A spray nozzle hangs on a tubular stalk below a drone's motor. This part connects the stalk to the motor mount.

- Datum: the stalk's axis on the mount's flat underside; x outboard, z down.
- Mount: four M4 threads at x -24 and 26, y ±10.5; a 10.5 mm hole for a lead on the axis.
- Stalk: 28 mm across at its top, z = 7, and growing by 0.6° a side. It has a 4.3 mm cross hole along y at z = 31.
- A 10 mm hose comes down at x = 42 and must not rub on metal edges. Just above the datum it passes a notch in the mount, 12 mm wide, which starts at x = 37 and is open outboard.
- Nozzle: about 0.4 kg, its centre near z = 200. In a hard landing it weighs three times as much, in any direction.
- The stalk must come off with one screw.
- Pesticide, fertiliser, 45 °C.
- Quantity: 1,200 a year.

The worst moment is small: 0.4 kg at three times its weight is 12 N, and at 200 mm that makes 2.4 N m. What counts is a stalk that doesn't rattle, and resistance to the chemicals. PA6-GF30 is stiff enough, and one moulding combines plate, socket and hose guide.

A 4 mm plate takes four M4 screws. From it a socket reaches to z = 43 and holds 36 mm of the stalk. Its bore has the stalk's own 0.6° taper, so the two fit along their whole length and the core still draws out.

Two flat cheeks run along the socket's sides. They stiffen it against the plate and give the single cross screw flat seats. The wedges between cheeks and socket are rounded, since glass-filled nylon is sensitive to notches.

Outboard, a 16 mm deep collar with a rounded opening, 18 mm wide, leads the hose down. It doesn't keep the hose off the mount's notch: the opening leaves 4 mm on each side, but the notch only 1 mm, and none at its inner end. So the hose's designer is asked for a close-fitting nylon sleeve, 0.5 mm thick and 40 mm long, glued on the hose from 24 mm above the datum down to the collar's lower end. At 11 mm across it passes the notch with 0.5 mm on each side, and at the inner end the sleeve touches the metal, not the hose. The collar's opening still leaves it 3.5 mm on each side. Everything opens one way, so the mould needs no slides. Only the cross hole is drilled.

The model, in CadQuery:

```python
"""Nozzle bracket. Here z points up, and the brief's datum lies at (5, 0, -41)."""

import math
import cadquery as cq

DRAFT, SEAT_DRAFT = 1.5, 0.6  # the second on faces that carry a screw head or slide
BLEND = 1  # the moulding's inside corners
SIDES = (1, -1)
MOUNT_BOTTOM = -41
LEAD_D = 10.5
NOZZLE_X = 5
FEED_LOOP_X = 47
BRACKET_SCREWS, BRACKET_T, BRACKET_END, STALK_PIN_Z, STALK_PIN_HALF = [(x, y) for x in (-19, 31) for y in (-10.5, 10.5)], 4, -84, -72, 17.3
STALK_D = 28


def slope(degrees):
    return math.tan(math.radians(degrees))


def oblong(x0, x1, y0, y1, radius):
    return (
        cq.Sketch()
        .push([((x0 + x1) / 2, (y0 + y1) / 2)])
        .rect(x1 - x0, y1 - y0)
        .reset()
        .vertices()
        .fillet(radius)
        .reset()
    )


def prism(sketch, start, end, draft):
    """The sketch from one height to another; it narrows on the way by the draft."""
    return cq.Workplane("XY", origin=(0, 0, start)).placeSketch(sketch).extrude(end - start, taper=draft)


def peg(at, d, start, end, draft):
    """A round boss or core pin, d across at its start."""
    length = abs(end - start)
    return cq.Workplane(obj=cq.Solid.makeCone(
        d / 2, d / 2 - length * slope(draft), length, cq.Vector(*at, start), cq.Vector(0, 0, end - start)
    ))


NOZZLE_AXIS = (NOZZLE_X, 0)
top, under = MOUNT_BOTTOM, MOUNT_BOTTOM - BRACKET_T

# two flat cheeks
cheek_outline = (
    cq.Workplane("XZ", origin=(0, 20, 0))
    .polyline([(-23, top), (37, top), (35, -58), (NOZZLE_X + 19, -66), (NOZZLE_X + 15, -82), (NOZZLE_X - 17, -82), (-20, -62)])
    .close()
    .extrude(40)
    .faces("<Z")
    .edges("|Y")
    .fillet(4)
)
cheeks = (
    cq.Workplane("XY", origin=(0, 0, top))
    .pushPoints([(7.5, s * (14.7 + 17.6) / 2) for s in SIDES])
    .rect(75, 17.6 - 14.7)
    .extrude(BRACKET_END - top, taper=SEAT_DRAFT)
    .intersect(cheek_outline)
)

bracket = (
    prism(oblong(-26, FEED_LOOP_X, -17.9, 17.9, 3), top, under, DRAFT)
    .union(prism(oblong(FEED_LOOP_X - 11, FEED_LOOP_X + 13, -13, 13, 8), top, top - 16, 4))
    .union(peg(NOZZLE_AXIS, 35, top, BRACKET_END, 1))
    .union(cheeks)
    .cut(peg(NOZZLE_AXIS, STALK_D + 0.9, BRACKET_END, under, SEAT_DRAFT))
)

# the wedges between socket and cheeks
bracket = bracket.edges(
    cq.selectors.BoxSelector((NOZZLE_X - 10, 14, -70), (NOZZLE_X + 10, 16, -55))
    + cq.selectors.BoxSelector((NOZZLE_X - 10, -16, -70), (NOZZLE_X + 10, -14, -55))
).fillet(BLEND)

# the roots on the plate's underside, as far as the screws' heads allow
bracket = bracket.edges(
    cq.selectors.BoxSelector((-25, -15, under - 0.01), (FEED_LOOP_X - 11, 15, under + 0.01))
).fillet(BLEND - 0.3)

bracket = bracket.cut(prism(oblong(FEED_LOOP_X - 7.5, FEED_LOOP_X + 9, -9, 9, 6), top - 17, top, 1))

# lead and screw holes, then the cross hole for the stalk's pin
result = (
    bracket
    .copyWorkplane(cq.Workplane("XY", origin=(0, 0, top)))
    .pushPoints([NOZZLE_AXIS])
    .hole(LEAD_D)
    .copyWorkplane(cq.Workplane("XY", origin=(0, 0, top)))
    .pushPoints(BRACKET_SCREWS)
    .hole(4.5)
    .copyWorkplane(cq.Workplane("XZ", origin=(NOZZLE_X, -STALK_PIN_HALF - 1, STALK_PIN_Z)))
    .pushPoints([(0, 0)])
    .hole(4.3)
)
```
